- Keeps a welded box boom square where a robot arm hanging from its end twists it, and passes load into the column below.
- Inside the box: 480 mm wide, 511 mm high. Weld seams run along its inner corners.
- Five stand along the boom. The one over the column's front wall takes the most, about 36 kN downward in an emergency stop.
- A 52 mm cable conduit runs through the boom. Its outside comes up to 145 mm from the middle of the section.
- The box's top plate goes on after these are in place.
- Needed: 300 a year. Indoors.

Shape follows from three things: the box must stay square, the conduit must pass, and the corner seams must run on unbroken.

The part is a 480 × 511 mm plate, laser-cut from 10 mm S355. It fills the section and is welded to both sides and the bottom; the top plate then closes the box over it.

A 300 mm hole in the middle clears the conduit by 5 mm at its worst place. The load comes in from the box's sides and goes out through the bottom edge, so the strip under the hole works as a beam between the sides: 480 mm long, 10 mm thick and (511 − 300) / 2 = 105.5 mm deep at its thinnest. With 36 kN spread along it, the moment is 36,000 × 480 / 8 = 2,160,000 N mm, and the stress 2,160,000 / (10 × 105.5² / 6) = 116 MPa. That is a third of the 355 MPa at which S355 yields.

The corners are rounded to 20 mm so that they clear the seams. One blank serves all five places.

The part in CadQuery (millimetres):

```python
"""Boom diaphragm, drawn at its height in the cell: z = 0 is the floor, and the middle of the box's section lies at z = 3507.5."""

import cadquery as cq

boom_z = (3240, 3775)
boom_w = 520
boom_flange_t = 12
boom_web_t = 10
boom_lip = 10
diaphragm_t = 10

boom_half, boom_in = boom_w / 2 - boom_lip - boom_web_t, (boom_z[0] + boom_flange_t, boom_z[1] - boom_flange_t)


def make_boom_diaphragm():
    return (
        cq.Workplane("YZ", origin=(0, 0, sum(boom_in) / 2))
        .box(2 * boom_half, boom_in[1] - boom_in[0], diaphragm_t)
        .edges("|X")
        .fillet(20)
        .faces(">X")
        .workplane(origin=(0, 0, sum(boom_in) / 2))
        .hole(300)
    )


result = make_boom_diaphragm()
```
